- Carries the camera fork of a sewer crawler and lets it roll endlessly. x = 0 is the front of the lamp housing, forward positive.
- Ball bearings 15 x 28 x 7 at -5 to 2 and 19 to 26; the front one needs a shoulder.
- Two pressure lip seals for 17 mm between 27.5 and 41.5; their housing ends at 42.
- Fork: a 40 mm recess, 5 deep, whose floor lies at 49. Four M4 screws come from the front on a 15.5 mm radius, and a face O-ring of 18 mm outside diameter sits inside them.
- Behind the bearings: a gear free on 15 mm, a spring, a 4.76 mm collar from -14 that has an M3 set screw and must not turn, and a circlip 15 behind it.
- A slip ring's 8 mm rotor reaches in from the rear as far as -11, and its wires pass through. Its two lugs, 2 mm wide, are driven at the rear end, inside a 13 mm hole in the fixed motor plate, which lies from -20.04 to -17.
- Load: 120 N at 110, knocks included; 1.4 N m of torque.
- Sewage at the front. One per crawler, 40 a year.

Wires, seals and a fork all meet on one axis, so the shaft is a tube with a flange. It is turned from 420 stainless steel, because the seals need a hard land that does not rust. The steel is soft as turned, so the land is hardened to at least 45 HRC before it is ground. Land and flange rim are ground together, which keeps the fork true to the seals.

The bore is 8.5 mm, so the slip ring's rotor lies loose and the head comes apart from the front. Outside, apart from the circlip's groove, diameters only grow toward the flange: a 12 mm nose, 14.99 for gear and bearings, 17 for the seals. Everything slides on from the rear, and the step at 26 is the bearing's shoulder.

A flat 0.5 mm deep holds the collar, and a 2.6 mm slot across the nose drives the lugs. The 5 mm flange has four M4 threads.

At the front bearing 120 N x 87.5 mm = 10.5 N m. A tube of 15 by 8.5 mm then sees 35 MPa.

CAD program (build123d, mm):

```python
"""Roll shaft; its z is the brief's x. over: what is left on the seals' land and the flange's rim for grinding."""

import math
from build123d import *

UP = (0, 0, 1)
CUT = Mode.SUBTRACT


def sin(degrees):
    return math.sin(math.radians(degrees))


def cos(degrees):
    return math.cos(math.radians(degrees))


def tan(degrees):
    return math.tan(math.radians(degrees))


def ring_of(radius, count, start=0):
    return [(radius * cos(start + k * 360 / count), radius * sin(start + k * 360 / count)) for k in range(count)]


B6902 = (15, 28, 7)
ROLL_SEAL = (17, 30, 7)
LEAD_IN = 0.5
PLAY = 0.04
SLIP_FIT = 0.01
SPIGOT_L = 5
ROLL_BEARINGS, ROLL_BORE, ROLL_FLANGE = (-SPIGOT_L, 19), 8.5, (40, 5)
DOG = (12, 3, 2.6)
FLANGE_SCREWS = ring_of(15.5, 4, 45)
ROLL_GEAR_END = -14
ROLL_END = -16.5
ROLL_COLLAR = (24, 4.76)
SWING_X = 131
FORK_BACK = -87


def at(point, way=UP, x=None):
    """A place whose z axis points along way."""
    return Location(Plane(origin=point, z_dir=way, x_dir=x))


def on_z(z, points):
    return [(x, y, z) for x, y in points]


def oblong(u, v, radius=0):
    """A rectangle from u[0] to u[1] and v[0] to v[1]; one number is a centred width."""
    (u0, u1), (v0, v1) = [w if isinstance(w, tuple) else (-w / 2, w / 2) for w in (u, v)]
    with BuildSketch(mode=Mode.PRIVATE) as sketch:
        with Locations(((u0 + u1) / 2, (v0 + v1) / 2)):
            if not radius:
                Rectangle(abs(u1 - u0), abs(v1 - v0))
            elif radius * 2 < min(u1 - u0, v1 - v0) - 1e-6:
                RectangleRounded(u1 - u0, v1 - v0, radius)
            else:
                SlotOverall(max(u1 - u0, v1 - v0), 2 * radius, rotation=90 * (v1 - v0 > u1 - u0))
    return sketch.sketch


def pad(sketch, axis, start, end, mode=Mode.ADD):
    """Extrudes a sketch along "x" (it lies in y, z), "y" (in x, z) or "z" (in x, y)."""
    low, high = sorted((start, end))
    plane = {"x": Plane.YZ.offset(low), "y": Plane.XZ.offset(-high), "z": Plane.XY.offset(low)}[axis]
    extrude([plane * face for face in sketch.faces()], amount=high - low, dir=plane.z_dir, mode=mode)


def revolved(profile):
    """A solid of revolution about z from corners (diameter, z); a third number chamfers that corner."""
    corners, points = [Vector(c[0] / 2, 0, c[1]) for c in profile], []
    for k, (corner, given) in enumerate(zip(corners, profile)):
        beside = (corners[k - 1], corners[(k + 1) % len(corners)])
        points += [corner + (other - corner).normalized() * given[2] for other in beside] if len(given) > 2 and given[2] else [corner]
    return Solid.revolve(Face(Wire.make_polygon(points)), 360, Axis.Z)


def turn(profile, place=Location(), mode=Mode.ADD):
    add(revolved(profile).moved(place), mode=mode)


def holes(points, way, *steps, lead=0, point=False):
    """Holes into a face that looks along way, in steps of (diameter, depth); lead chamfers the mouth, point leaves the drill's cone."""
    profile, top = [(0, 0)] + [(steps[0][0] + 2 * lead, 0)] * bool(lead), lead
    for d, depth in steps:
        profile, top = profile + [(d, -top), (d, -depth)], depth
    tool = revolved(profile + [(0, -top - point * steps[-1][0] / 2 / tan(59))])
    add([tool.moved(at(p, way)) for p in points], mode=CUT)


over = 0

seat, land, back, shoulder = B6902[0] - SLIP_FIT, ROLL_SEAL[0] + over, SWING_X + FORK_BACK, ROLL_BEARINGS[1] + B6902[2]
flange, face, end = ROLL_FLANGE[0] - PLAY + over, back + ROLL_FLANGE[1], ROLL_END - DOG[1]
with BuildPart() as shaft:
    turn([(ROLL_BORE, end, 0.3), (DOG[0], end, 0.3), (DOG[0], ROLL_END), (seat, ROLL_END, LEAD_IN), (seat, ROLL_GEAR_END - 1), (14.3, ROLL_GEAR_END - 1), (14.3, ROLL_GEAR_END + 0.1), (seat, ROLL_GEAR_END + 0.1),
          (seat, shoulder), (land, shoulder, LEAD_IN), (land, back), (flange, back), (flange, face, LEAD_IN), (ROLL_BORE, face, 1)])
    holes(on_z(face, FLANGE_SCREWS), UP, (4, ROLL_FLANGE[1]))
    pad(oblong(seat, DOG[2]), "z", end, ROLL_END, CUT)
    pad(oblong((B6902[0] / 2 - 0.5, seat), seat), "z", ROLL_GEAR_END, ROLL_GEAR_END + ROLL_COLLAR[1], CUT)

result = shaft.part
```
